- Cover of a grease-filled gear room in an arm's wrist.
- Datum: wheel axis, on the room's rim; x forward, z up with the forearm level.
- Rim: radius 122 mm round the datum and 94 round x −236, joined by tangents; 13 wide, with 12 M5 threads evenly along its middle, the first half a step from its foremost point.
- A 1 mm rubber gasket is pressed to 0.85.
- Inside, screw heads at x 0 and x −136 end 0.2 below the rim; the gears' faces lie at least 10 below it.
- Grease is filled in, and air let out, through M12 × 1.5 plugs, 12 long.
- Tightness test at 0.2 bar.
- Coolant may get under the cloth outside. 150 a year.

With only about 1 mm between lid and screw heads, the inside has to stay flat, so a plain plate suits better than a casting. It is laser cut from S235 to the rim's outline, 452 × 244 mm.

The test pressure pushes with about 0.02 × 88,000 = 1.8 kN, or 150 N a screw, and hardly bends the plate. The plugs' threads settle the thickness: 6.35 mm gives M12 × 1.5 four turns. It also stays stiff between screws about 93 mm apart, so the gasket is pressed evenly.

The two plug holes lie at x −68, 78 mm below and above the middle. Grease goes in at the lower one and drives the air out at the upper. The plugs reach about 5 mm below the rim, clear of the gears. The lid is painted.

The model, in build123d:

```python
"""Gear lid. z = 0 is its inside, which lies on the gasket; here y is up, and z points out of the room."""

import math
from collections import namedtuple
from types import SimpleNamespace as Sizes
from build123d import *

STOCK = 4
PITCH = {3: 0.5, 4: 0.7, 5: 0.8, 6: 1, 8: 1.25, 10: 1.5, 12: 1.75, 14: 2, 16: 2, 20: 2.5, 24: 3}
CLEAR = {3: 3.4, 4: 4.5, 5: 5.5, 6: 6.6, 8: 9, 10: 11, 12: 13.5, 16: 17.5, 20: 22, 24: 25}  # ISO 273
PINION = {"Large": Sizes(module=2.5, teeth=20, width=30, hub=11), "Small": Sizes(module=2, teeth=24, width=21, hub=14)}
IDLER, WHEEL = Sizes(module=2, teeth=76, width=18, bearing=(20, 47, 14)), Sizes(module=2, teeth=60, width=18, bore=24, key=(8, 7, 18))
IDLER_X = -IDLER.module * (WHEEL.teeth + IDLER.teeth) / 2
MOTOR_5_X = IDLER_X - IDLER.module * (IDLER.teeth + PINION["Small"].teeth) / 2
GEAR_TRAY = Sizes(floor=118, rim=190, r=(122, 94), wall=13, boss=150)
Seat = namedtuple("Seat", "plane at d depth cored over lead keep", defaults=(0, 0, 2 * STOCK, 0, 0))  # a round, flat-bottomed cut; cored: open already; keep: a spigot that stays
Flat = namedtuple("Flat", "plane at w h over depth corner", defaults=(2 * STOCK, 0, 0))  # a face or a pocket
Holes = namedtuple("Holes", "plane spots d depth kind head pitch lead", defaults=("drill", None, None, 0))  # drill, ream or tap, blind or through; head: counterbore and its depth
Lead = namedtuple("Lead", "plane at d depth")  # a lead-in of 30 degrees at the mouth of a bore, for an O-ring
Groove = namedtuple("Groove", "plane at d depth")  # in a bore, for a circlip; plane is its outer flank


def facing(direction, at):
    """The face that looks along direction and lies at that coordinate. Spots on it are the other two coordinates, in the order x, y, z."""
    k = "XYZ".index(direction[1])
    return k, int(direction[0] + "1"), at


def on(plane, spot):
    """The place of a spot on a face, with z out of the material."""
    k, sign, at = plane
    unit = lambda i, s=1: tuple(s * (j == i) for j in range(3))
    return Plane((*spot[:k], at, *spot[k:]), x_dir=unit(int(k == 0)), z_dir=unit(k, sign)).location


def tap_drill(d, pitch=None):
    return round(d - (pitch or PITCH[d]) + 0.001, 1)


def chamfered(corners):
    """The points of a turned outline; a corner (r, z, c) is broken by c."""
    points = []
    for before, corner, after in zip(corners[-1:] + corners[:-1], corners, corners[1:] + corners[:1]):
        here = Vector(*corner[:2])
        sides = [here + (Vector(*other[:2]) - here).normalized() * corner[2] for other in (before, after)] if len(corner) > 2 else [here]
        points += [(p.X, p.Y) for p in sides]
    return points


def turned(corners, place=Location(), mode=Mode.ADD):
    """Revolves an outline of (r, z) about the z of place."""
    with BuildSketch(Plane(place * Plane.XZ.location)) as half:
        Polygon(*chamfered(list(corners)), align=None)
    return revolve(half.sketch, Axis(place.position, Plane(place).z_dir), mode=mode)


def sleeve(bore, d, z0, z1, c=0):
    edge = (c,) if c else ()
    return [(bore / 2, z0, *edge * bool(bore)), (d / 2, z0, *edge), (d / 2, z1, *edge), (bore / 2, z1, *edge * bool(bore))]


def belt(corners, less=0):
    """The face inside a belt that runs anticlockwise round circles (x, y, r)."""
    wheels = [(Vector(x, y), r - less) for x, y, r in corners]
    if len(wheels) == 1:
        return Face(Wire.make_circle(wheels[0][1], Plane(wheels[0][0])))
    runs = []
    for (p, r), (q, s) in zip(wheels, wheels[1:] + wheels[:1]):
        out = (q - p).normalized().rotate(Axis.Z, -math.degrees(math.acos((r - s) / (q - p).length)))
        runs.append((p + out * r, q + out * s))
    return Face(Wire([edge for (a, b), (c, _) in zip(runs, runs[1:] + runs[:1]) for edge in (Edge.make_line(a, b), Edge.make_tangent_arc(b, b - a, c))]))


def hole_outline(h):
    """A hole's half section. Threads stand at their major diameter, and blind ones on a deeper core hole."""
    r, top, sunk = h.d / 2, 2 * STOCK if h.head else 1, h.head[1] if h.head else 0
    mouth = [(0, top), (h.head[0] / 2, top), (h.head[0] / 2, -sunk), (r, -sunk)] if h.head else [(0, top), (r, top)]
    if h.lead:
        mouth = [(0, top), (r + h.lead + top, top), (r, -h.lead)]
    if h.kind in ("tap", "ream"):
        core, depth = (tap_drill(h.d, h.pitch) / 2, h.depth + 2 * (h.pitch or PITCH[h.d])) if h.kind == "tap" else (r - 0.15, h.depth + 2)
        return mouth + [(r, -h.depth), (core, -h.depth), (core, -depth), (0, -depth - core * math.tan(math.radians(20)))]
    if h.kind == "ream in jig":  # to the point of a 118 degree drill
        return mouth + [(r, -h.depth), (r - 0.2, -h.depth), (0, -h.depth - (r - 0.2) * math.tan(math.radians(31)))]
    return mouth + [(r, -h.depth - 1), (0, -h.depth - 1)]


def machine(cuts, place=Location()):
    """Cuts faces, seats and holes into the part in hand."""
    for cut in cuts:
        if isinstance(cut, Seat):
            r, keep, c = cut.d / 2, cut.keep / 2, cut.lead
            wall = [(r + c + 0.5, 0.5), (r, -c)] if c and not keep else [(r, cut.over)]
            spigot = [(keep, -c), (keep - c - 0.5, 0.5)] if c and keep else [(keep, cut.over if keep else wall[0][1])]
            turned([*wall, (r, -cut.depth), (keep, -cut.depth), *spigot], place * on(cut.plane, cut.at), Mode.SUBTRACT)
        elif isinstance(cut, Flat):
            with BuildSketch(Plane(place * on(cut.plane, cut.at)).offset(-cut.depth)) as area:
                RectangleRounded(cut.w, cut.h, cut.corner) if cut.corner else Rectangle(cut.w, cut.h)
            extrude(area.sketch, cut.depth + cut.over, mode=Mode.SUBTRACT)
        elif isinstance(cut, Lead):
            cone = [(cut.d / 2 + (cut.depth + z) * math.tan(math.radians(30)), z) for z in (0.5, -cut.depth - 0.5)]
            turned([(0, cone[0][1]), *cone, (0, cone[1][1])], place * on(cut.plane, cut.at), Mode.SUBTRACT)
        elif isinstance(cut, Groove):
            turned(sleeve(0, cut.d, -cut.depth, 0), place * on(cut.plane, cut.at), Mode.SUBTRACT)
        else:
            with BuildPart() as hole:
                turned(hole_outline(cut))
            with Locations(*(place * on(cut.plane, spot) for spot in cut.spots)):
                add(hole.part, mode=Mode.SUBTRACT)


def pierced(corners, *holes):
    """A flat blank: a belt's outline less round holes (spots, d)."""
    with BuildSketch() as blank:
        add(belt(corners))
        for spots, d in holes:
            with Locations(*spots):
                Circle(d / 2, mode=Mode.SUBTRACT)
    return blank.sketch


MOTOR_5 = (MOTOR_5_X, 0)


def tray(t, less=0):
    return [(0, 0, t.r[0] - less), (*MOTOR_5, t.r[1] - less)]


def rim_spots(t, count):
    """Lid screws, evenly along the middle of a tray's rim."""
    rim = belt(tray(t, t.wall / 2)).outer_wire()
    start = rim.param_at_point((t.r[0] - t.wall / 2, 0, 0))
    return [tuple(round(v, 1) for v in rim.position_at((start + (k + 0.5) / count) % 1))[:2] for k in range(count)]


GEAR_LID_SPOTS = rim_spots(GEAR_TRAY, 12)
LID_PLUGS = [(IDLER_X / 2, side * 78) for side in (-1, 1)]  # grease goes in at the lower one, and air comes out at the upper


def gear_lid_blank():
    return pierced(tray(GEAR_TRAY), (GEAR_LID_SPOTS, CLEAR[5]))


GEAR_LID_T = 6.35
GEAR_LID_HOLES = [Holes(facing("+Z", GEAR_LID_T), LID_PLUGS, 12, GEAR_LID_T, "tap through", pitch=1.5)]
face = gear_lid_blank()
t = GEAR_LID_T
cuts = GEAR_LID_HOLES

with BuildPart() as part:
    extrude(face, t, dir=(0, 0, 1))
    machine(cuts)

result = part.part
```
